- Job: the surface of a delivery robot's middle shelf, on which dishes stand and which staff wipe in place.
- Datum: the robot's axis, y rearward; z 0 is the underside of the shelf's plate.
- It is glued on an aluminium plate 5 mm thick, 213.3 mm in radius, which carries the load.
- In front stands the column's wall, face at y -124.5. A foam strip on the plate, 280 mm long, 10 mm high and 13 mm from front to back before it is pressed, seals against that wall and must be covered and backed.
- It takes a 270 mm dinner plate and 10 kg.
- Half a litre of spilled soup stays on it while the robot stands.
- Guests' sleeves and hands brush its edge.
- Volume: 100 a year, with little money for tools.

Half a litre and a 270 mm plate ask for a closed well, not a flat sheet. I form it from black ABS over a vacuum tool, which is cheap enough for 100 a year, and trim it. The walls have 3 degrees of draft so that it comes off the tool.

The aluminium carries the weight, so a 1.7 mm wall is enough. The outer edge has 216 mm radius and comes down over the plate with 0.7 mm to spare at the plate's top and 1 mm at its underside, which hides the metal.

The rim is 17 mm high and about 10 mm wide all round. The well inside is 10.3 mm deep and about 318 mm from front to back, and holds about 1.1 litres. Its 15 mm corners let a cloth through.

In front, the rim ends 0.6 mm from the column and is open below. The foam strip lies under it, pressed between the wall and the well's front. The upper edges are rounded to 3 mm for hands and sleeves.

The model, in CadQuery:

```python
"""Middle tray."""

import math
import cadquery as cq

BASE_R = 255
BEAD_R = 12
REAR_Y = -136.5
TRAY_RS = (222, 216, 207)
TRAY_H, TRAY_RIM, TRAY_EDGE, TRAY_DRAFT = 17, 10, 3, 3
TRAY_WALL, TRAY_PLATE = 1.7, 5
TOP_TRAY_Y, TOP_WELL_Y, TRAY_PLAY, WELL_CORNER = -40, -16, 0.6, 15


def cos(a):
    return math.cos(math.radians(a))


def tan(a):
    return math.tan(math.radians(a))


LINER_Y = REAR_Y + BEAD_R
TRAY_FRONTS = (LINER_Y + TRAY_PLAY, LINER_Y + TRAY_PLAY, TOP_TRAY_Y)
WELL_FRONTS = (TRAY_FRONTS[0] + TRAY_RIM, TRAY_FRONTS[1] + TRAY_RIM, TOP_WELL_Y)


def well_outline(level, wall, rise):
    """The outline of a well at a height above its floor: a circle with a flat front and round corners."""
    lean = tan(TRAY_DRAFT)
    floor = TRAY_PLATE + TRAY_WALL - wall
    inset = (TRAY_H - TRAY_PLATE - TRAY_WALL - rise) * lean - wall
    radius = TRAY_RS[level] - TRAY_RIM - TRAY_H * lean - inset
    front = WELL_FRONTS[level] + inset
    corner = WELL_CORNER + wall + rise * lean

    # centre of the right corner, and the point where it meets the circle
    y = front + corner
    x = math.sqrt((radius - corner) ** 2 - y**2)
    u, v = (c * radius / (radius - corner) for c in (x, y))
    return (
        cq.Workplane("XY", origin=(0, 0, floor + rise))
        .moveTo(-x, front)
        .lineTo(x, front)
        .tangentArcPoint((u, v), relative=False)
        .threePointArc((0, radius), (-u, v))
        .tangentArcPoint((-x, front), relative=False)
        .close()
        .val()
    )


def tray_form(level, wall, below):
    """A tray as a solid, wall under its face and reaching below its lower edge; the rim runs all round its well."""
    r, lean = TRAY_RS[level] - wall / cos(TRAY_DRAFT), tan(TRAY_DRAFT)
    top = TRAY_H - wall
    well = cq.Solid.makeLoft([well_outline(level, wall, 0), well_outline(level, wall, TRAY_H)], True)
    form = (
        cq.Workplane("XZ")
        .polyline([(0, -below), (r + below * lean, -below), (r - top * lean, top), (0, top)])
        .close()
        .revolve(360, (0, 0, 0), (0, 1, 0))
        .cut(cq.Workplane(obj=well))
    )
    # both edges of the rim, then the edge of the well's floor
    form = form.faces(">Z").edges().fillet(TRAY_EDGE - wall)
    return form.faces("|Z").faces(">Z[-2]").edges().fillet(1 + wall)


level = 1

pan = (
    tray_form(level, 0, 4)
    .cut(tray_form(level, TRAY_WALL, 6))
    .intersect(
        cq.Workplane("XY")
        .box(4 * BASE_R, 2 * BASE_R, 2 * TRAY_H, centered=(True, False, False))
        .translate((0, TRAY_FRONTS[level], 0))
    )
)

result = pan
```
